- **Job:** upper deck of a small six-legged toy robot. It closes down on three leg wires and carries the body shell.
- **Datum:** x = 0 on the centre line, y towards the tail.
- **Below:** leg wires cross at y = -27, -1 and 25 and begin to turn upward 20.3 to 21.8 mm from the centre line. Each has a flat V-shaped crank at x = 0, which points to the tail on the first two wires and to the head on the third. Nine pegs, about 2.8 mm thick, come up at (0, -22.8), (±14, -24.3), (0, 3.2), (±14, 1.7), (0, 20.8) and (±14, 22.3). They reach 2.5 mm above the deck's underside.
- **Above:** the sides of the shell's rim stand on the deck. They are 1.6 mm thick and 38.6 to 43 mm apart outside, widest at y = -26; the shell's rounded tail ends at y = 78.5. Two 2.8 mm pins reach 2.5 mm down at (0, 13) and (0, 56).
- **Load:** when a child bends a leg, a wire pushes up with as much as 60 N, spread by glue.
- **Environment:** indoors, constant vibration.
- **Number:** 1,000 a year, for a cheap kit.

The deck is flat, has only round holes and must be cheap, so it is 3 mm card, cut and pierced in one stroke on a steel-rule die. Hot glue holds well on card, and the load from a bent leg reaches it through a broad bed of glue.

- **Thickness:** pegs and pins both go 2.5 mm in, so 3 mm hides their ends.
- **Width:** 41 mm stops about where the wires turn up. Even at the head, where the shell is 43 mm wide, 0.6 mm of each side of its rim still stands on the card.
- **Length:** from y = -37, ahead of the front wire, to y = 75. The 16 mm tail corners keep the card inside the shell's rounded end.
- **Holes:** eleven of 3 mm, nine for pegs and two for pins. About 0.2 mm of play lets the card drop over all nine pegs while the glue is still hot.

CAD program (FreeCAD, mm):

```python
"""Chassis card."""

import math
import FreeCAD as App
import Part
from FreeCAD import Vector

CARD_T = 3
CARD_FRONT, CARD_REAR = -37, 75
CARD_W, CARD_CORNER, CARD_TAIL_R = 41, 1.5, 16
CARD_HOLE = 3  # for the pegs from below and the pins of the shell
LEG_Y, LEG_PITCH = -1, 26
LEG_PLACES = {"front": LEG_Y - LEG_PITCH, "middle": LEG_Y, "rear": LEG_Y + LEG_PITCH}
ROOT_R = 2.7
CRANK, CRANK_WAYS = 8, {"front": 1, "middle": 1, "rear": -1}  # its depth and half width, and the way along y that it points
PEG_X = 14
SHELL_PINS = [(0, 13), (0, 56)]  # they place the shell on the upper card


def card_corners(rear, tail_r):
    """x, y and radius of each corner."""
    side = [(CARD_W / 2, CARD_FRONT, CARD_CORNER), (CARD_W / 2, rear, tail_r)]
    return side + [(-x, y, radius) for x, y, radius in reversed(side)]


def crank_pegs():
    """Seen from the middle of a wire whose crank points to +y: one peg inside the crank's tip, and one against each straight run."""
    return [(0, CRANK - ROOT_R * math.sqrt(2)), (-PEG_X, ROOT_R), (PEG_X, ROOT_R)]


def peg_places():
    return [(x, LEG_PLACES[pair] + way * y) for pair, way in CRANK_WAYS.items() for x, y in crank_pegs()]


rear = CARD_REAR
tail_r = CARD_TAIL_R
holes = peg_places() + SHELL_PINS

corners = card_corners(rear, tail_r)
points = [Vector(x, y, 0) for x, y, radius in corners]
outline = Part.makePolygon(points + points[:1])
card = Part.Face(outline).extrude(Vector(0, 0, CARD_T))
for x, y, radius in corners:
    middle = Vector(x, y, CARD_T / 2)
    card = card.makeFillet(radius, [e for e in card.Edges if e.CenterOfMass.distanceToPoint(middle) < 0.001])
card = card.cut([Part.makeCylinder(CARD_HOLE / 2, CARD_T + 2, Vector(x, y, -1)) for x, y in holes])

result = card
Part.show(result)
```
